A sorting tray is tossed at 15 Hz about a hinge under its front end. I need the member that joins the tray to the hinge pins; 60 a year, two in each machine.

The datum is the hinge axis, midway between two side plates whose inner faces are 272 mm apart. Each plate is 10 mm thick and holds a bush for an 8 mm hardened pin, 30 mm long. The pins are driven in from outside, end flush there, and must stay fixed in your part. The tray's underside lies 20 mm above the axis. Two M5 screws come from below at ±90 mm, through the axis line, and pass on through the tray into its rim.

Each pin sees up to 300 N, reversing with every toss. The tray swings less than one degree.

A plain bar is enough: 20 x 30 mm 6061-T6 flat bar, sawn to 271 mm and drilled in a jig; the two pin bores are then reamed, as a drilled hole comes out too wide to hold a pressed pin. That leaves 0.5 mm to each side plate.

The bar lies flat against the tray, so its top is 20 mm above the hinge axis, and 10 mm remain below it. The bores are 7.98 mm for a press on the 8 mm pins, and 22 mm deep; the pins enter by 19.5.

Bending peaks at the screw holes, 51 mm from the middle of the bush: 300 × 51 / 2,175 mm³ = 7 MPa, with the 5.5 mm hole taken off. Reversing load at 15 Hz is therefore no concern for the aluminium.

The part in build123d (millimetres):

```python
"""Pivot bar. The hinge axis runs along y at x = 1385, z = 862; y = 0 is midway between the side plates, and z points up."""

from itertools import product as grid
from build123d import *

CLEAR = {3: 3.4, 4: 4.5, 5: 5.5, 6: 6.6, 8: 9, 10: 11}  # clearance holes
TRAY_X = (290, 1390)
TRAY_HALF = 146
TRAY_Z = 882
RIM_T = 10
CHEEK_T = 10
CHEEK_IN = TRAY_HALF - CHEEK_T
PIVOT = (TRAY_X[1] - RIM_T / 2, 862)
TRAY_END_SCREWS_Y = (-90, 90)
TRAY_REAR_SCREWS, PIVOT_BAR_SCREWS = (list(grid([x], TRAY_END_SCREWS_Y)) for x in (TRAY_X[0] + RIM_T / 2, PIVOT[0]))
CUT = Mode.SUBTRACT
WAYS = {"X": Vector(1, 0, 0), "Y": Vector(0, 1, 0), "Z": Vector(0, 0, 1)}


def prism(sketch, axis, start, end, mode=Mode.ADD):
    """Extrudes a sketch along an axis; its coordinates are (y, z) for X, (x, z) for Y and (x, y) for Z."""
    plane = {"X": Plane.YZ, "Y": Plane.XZ, "Z": Plane.XY}[axis]
    extrude(Pos(WAYS[axis] * min(start, end)) * (plane * sketch), abs(end - start), dir=WAYS[axis], mode=mode)


def rect(a, b, r=0):
    """A rectangle over the spans a and b."""
    with BuildSketch() as sketch, Locations((sum(a) / 2, sum(b) / 2)):
        size = abs(a[1] - a[0]), abs(b[1] - b[0])
        RectangleRounded(*size, r) if r else Rectangle(*size)
    return sketch.sketch


def about(middle, size):
    return middle - size / 2, middle + size / 2


def both(size):
    return -size, size


def discs(spots, d):
    with BuildSketch() as sketch, Locations(*spots):
        Circle(d / 2)
    return sketch.sketch


def slab(x, y, z, mode=Mode.ADD):
    prism(rect(x, y), "Z", *z, mode)


def holes(axis, spots, d, start, end):
    prism(discs(spots, d), axis, start, end, CUT)


with BuildPart() as bar:
    end = CHEEK_IN - 0.5
    slab(about(PIVOT[0], 20), both(end), (TRAY_Z - 30, TRAY_Z))
    holes("Z", PIVOT_BAR_SCREWS, CLEAR[5], TRAY_Z - 30, TRAY_Z)
    for side in both(1):
        holes("Y", [PIVOT], 7.98, side * end, side * (end - 22))

result = bar.part
```
